- Joins a gear motor to the bearing block of a robot's drive wheel, and keeps the motor's shaft in line with the wheel shaft without adjustment.
- Datum: the gearbox's flange face, on the shaft's axis.
- Gearbox: 56 mm across, boss 32 mm in diameter and 4 mm long, four M5 threads on a 44 mm circle.
- Block: its face lies 4 mm from the datum. It is 69.85 × 68.9 mm, with a 56 H7 bore, 34 mm from one of the long sides, and four M5 threads on a 54 mm square. That long side is the block's foot: it is screwed flat to a steel plate, which runs on past the mount and the gearbox.
- A coupling 40 mm in diameter turns inside that bore, from 11 mm onward.
- Loads: 8 N m peak torque; the motor weighs 1.8 kg and its centre hangs 75 mm behind the flange.
- Dry, indoors. Two a year.

Alignment is the whole task, so both centring faces belong in one piece and one set-up. I mill it from 6061: a 32 H7 bore takes the gearbox's boss, and a spigot 0.04 mm under 56 enters the block. Outline, spigot, bore and holes are cut together; only the back is faced afterwards.

The plate is 4 mm thick, as the gap dictates, and 67 mm square, just inside the block's outline on all sides. Flush, at 68 mm, is too much on the foot's side, where the steel plate leaves no gap: the screws' 0.25 mm of play at 38 mm from the axis lets the mount turn until a corner stands 0.25 × 27/38 = 0.18 mm proud, and holds the block off its seat. The 67 mm square leaves 0.5 mm there, and still 0.3 mm when the mount is turned that far. The spigot goes 3 mm into the block, so its end lies 7 mm from the datum. The motor's screws sit on that end. Button heads 2.75 mm high finish at 9.75 mm, which leaves 1.25 mm before the coupling.

Loads are small. The four block screws stand 38 mm from the axis, so peak torque puts 8/(4 × 0.038) = 53 N on each. The hanging motor adds 1.8 × 9.81 × 0.075 = 1.3 N m. Chamfers of 0.5 mm lead boss and spigot in.

The model, in build123d:

```python
"""Motor mount. Its bore takes the gearbox's boss, and its spigot enters the bearing block."""

from build123d import *

CHAMFER = 0.5
CLEAR = {3: 3.4, 4: 4.5, 5: 5.5, 6: 6.6, 8: 9}  # clearance holes
MOTOR_AT = 177
BLOCK_AT = 181
MOTOR_BOSS_D = 32
MOTOR_PCD = 44
MOUNT_W, MOUNT_PITCH, MOUNT_SPIGOT_L, PILOT_PLAY = 67, 54, 3, 0.04  # the square stands 0.5 back from the block's foot
MOUNT_T = BLOCK_AT - MOTOR_AT
CHAMBER_D = 56
LOW = (Align.CENTER, Align.CENTER, Align.MIN)


def both(size):
    return size, -size


def corners(width, length):
    return [(x, y) for x in both(width / 2) for y in both(length / 2)]


MOTOR_HOLES = list(PolarLocations(MOTOR_PCD / 2, 4, 45, rotate=False))

with BuildPart() as mount:
    with BuildSketch():
        RectangleRounded(MOUNT_W, MOUNT_W, (MOUNT_W - MOUNT_PITCH) / 2)
    extrude(amount=MOUNT_T)
    Cylinder((CHAMBER_D - PILOT_PLAY) / 2, MOUNT_T + MOUNT_SPIGOT_L, align=LOW)
    chamfer(mount.edges().sort_by(Axis.Z)[-1], CHAMFER)
    Hole(MOTOR_BOSS_D / 2)  # H7
    chamfer(mount.faces().sort_by(Axis.Z)[0].inner_wires().edges(), CHAMFER)
    with Locations(*MOTOR_HOLES, *corners(MOUNT_PITCH, MOUNT_PITCH)):
        Hole(CLEAR[5] / 2)

result = mount.part
```
